Spools of fine copper wire stand upright on a shelf that rides on a moving carriage. Each needs a part that keeps it in place while the wire is drawn off over its top flange; the spool itself does not turn. A spool is 80 mm in diameter and 100 mm tall, has a 16 mm bore and weighs 1.1 kg.

The shelf is 10 mm thick, with a through thread M8 on each spool's axis. In an emergency stop the carriage slows at 8.3 m/s². Above a standing spool there are 51 mm of free height, and the operator changes it by hand, lifting it and taking it out sideways. The air is dry and clean. Yearly need: 320.

A free-standing spool tips at about 9.8 x 40 / 50 = 7.8 m/s², so an emergency stop could throw it over. The spindle has to hold it upright as well as centred.

It stands 40 mm high in the bore. The operator lifts the spool by that much to free it, and 11 mm of the free height remain. A spindle as tall as the spool could never be cleared. The 15 mm diameter leaves 0.5 mm all round, so the spool drops on easily; a 1 mm chamfer leads it in.

The side load is only 1.1 x 8.3 = 9 N, so 6061 aluminium is ample and keeps the carriage light. The part is turned from bar in one piece with its M8 stud. The stud is as long as the shelf is thick, and a relief under the shoulder lets it seat flat. Anodising keeps the surface from rubbing off on the spools.

The part in CadQuery (millimetres):

```python
"""Spool spindle."""

import math
import cadquery as cq

PITCH = {3: 0.5, 4: 0.7, 5: 0.8, 6: 1, 8: 1.25, 10: 1.5, 12: 1.75, 16: 2}
POST_STUD = 8
SHELF = (160, 190, 10)
SPINDLE_D = 15
SPINDLE_H = 40


def stud_profile(m, length):
    """A threaded end below z = 0 as (r, z), from its tip to the shoulder, with chamfer and relief."""
    root, relief = m / 2 - 0.7 * PITCH[m], math.ceil(3 * PITCH[m]) / 2
    return [(root, -length), (m / 2, m / 2 - root - length), (m / 2, -relief), (root, -relief), (root, 0)]


r, height = SPINDLE_D / 2, SPINDLE_H
spindle = (
    cq.Workplane("XZ")
    .polyline([(0, -SHELF[2]), *stud_profile(POST_STUD, SHELF[2]), (r, 0), (r, height - 1), (r - 1, height), (0, height)])
    .close()
    .revolve(360, (0, 0, 0), (0, 1, 0))
)

result = spindle
```
